The arms of a television mount are steel box tubes, and some of their sawn ends can be seen and touched. We need something to close them.

- Tube outside 19.05 x 28.6 mm with 2.5 mm corners; inside 16.05 x 25.6 mm.
- A round steel sleeve, 12.7 mm across, crosses the tube parallel to its 28.6 mm sides. Its axis is 10 mm from the tube's end and midway between those sides.
- The tube is powder coated before this part goes in.
- Fitted by hand or with a light press, without tools or glue, and it must stay in when the arm is knocked or handled.
- No load in use. Dry rooms; black, with no sharp edge.
- Six to a mount, 600,000 a year, so it must cost very little.

At 600,000 a year a moulded plug is the cheap answer. Polypropylene lets its legs flex, and the black needs no paint.

The head matches the tube's outline, 19.05 x 28.6 mm, so it covers the sawn edge. It is 1.5 mm thick with its outer edge rounded by 0.8 mm.

The sleeve's near side is only 3.65 mm inside the tube, so a solid block would have to be very short. Two flat legs go in instead, one along each long wall. They are 5 mm deep and 1.3 mm thick, and reach past the sleeve's near side with 1.9 mm to spare, as they end well before its widest part.

Each leg stands 0.2 mm off the wall and has three small ribs that overlap it by 0.3 mm. The ribs crush and take up the tolerance of tube and coat. Their ends taper over the last millimetre to start the plug. The legs have half a degree of draft, and a small fillet where they leave the head.

The part in FreeCAD (millimetres):

```python
"""Arm plug. Two springy, ribbed legs grip the tube and pass the sleeve."""

import math

import FreeCAD as App
import Part
from FreeCAD import Vector

ARM_W, ARM_H, ARM_R = 19.05, 28.575, 2.5
ARM_WALL = 1.5
PLUG_HEAD = 1.5
PLUG_DEEP, PLUG_WALL, PLUG_LEG = 5, 1.3, 23.4
PLAY, GRIP = 0.2, 0.3  # a side: beside the legs of a plug, and the crush of its ribs

face = ARM_W / 2 - ARM_WALL - PLAY
draft = PLUG_DEEP * math.tan(math.radians(0.5))


def rectangle(width, height, x, z):
    """A rectangular wire, centred on (x, 0, z)."""
    w, h = width / 2, height / 2
    return Part.makePolygon(
        [
            Vector(x - w, -h, z),
            Vector(x + w, -h, z),
            Vector(x + w, h, z),
            Vector(x - w, h, z),
            Vector(x - w, -h, z),
        ]
    )


head = Part.makeBox(ARM_W, ARM_H, PLUG_HEAD, Vector(-ARM_W / 2, -ARM_H / 2, 0))
head = head.makeFillet(ARM_R, [e for e in head.Edges if e.BoundBox.ZLength > 1])
head = head.makeFillet(
    0.8, [e for e in head.Edges if e.CenterOfMass.z > PLUG_HEAD - 0.01]
)

leg_x = face - PLUG_WALL / 2
leg = Part.makeLoft(
    [
        rectangle(PLUG_WALL, PLUG_LEG, leg_x, 0),
        rectangle(PLUG_WALL - 2 * draft, PLUG_LEG - 2 * draft, leg_x, -PLUG_DEEP),
    ],
    True,
)

# the inner root of each leg is rounded
inner = face - PLUG_WALL / 2
plug = head.multiFuse([leg, leg.mirror(Vector(0, 0, 0), Vector(1, 0, 0))])
plug = plug.removeSplitter()
roots = [
    e
    for e in plug.Edges
    if abs(e.CenterOfMass.x) < inner
    and abs(e.CenterOfMass.y) < 1
    and abs(e.CenterOfMass.z) < 1
]
plug = plug.makeFillet(0.5, roots)

rib = Part.makeCylinder(
    PLAY + GRIP, PLUG_DEEP - 1, Vector(0, 0, 1 - PLUG_DEEP)
).fuse(Part.makeCone(PLAY / 2, PLAY + GRIP, 1, Vector(0, 0, -PLUG_DEEP)))
ribs = [
    rib.translated(Vector(x, y, 0))
    for x in (-face, face)
    for y in (-PLUG_LEG / 3, 0, PLUG_LEG / 3)
]

result = plug.multiFuse(ribs).removeSplitter()
Part.show(result)
```
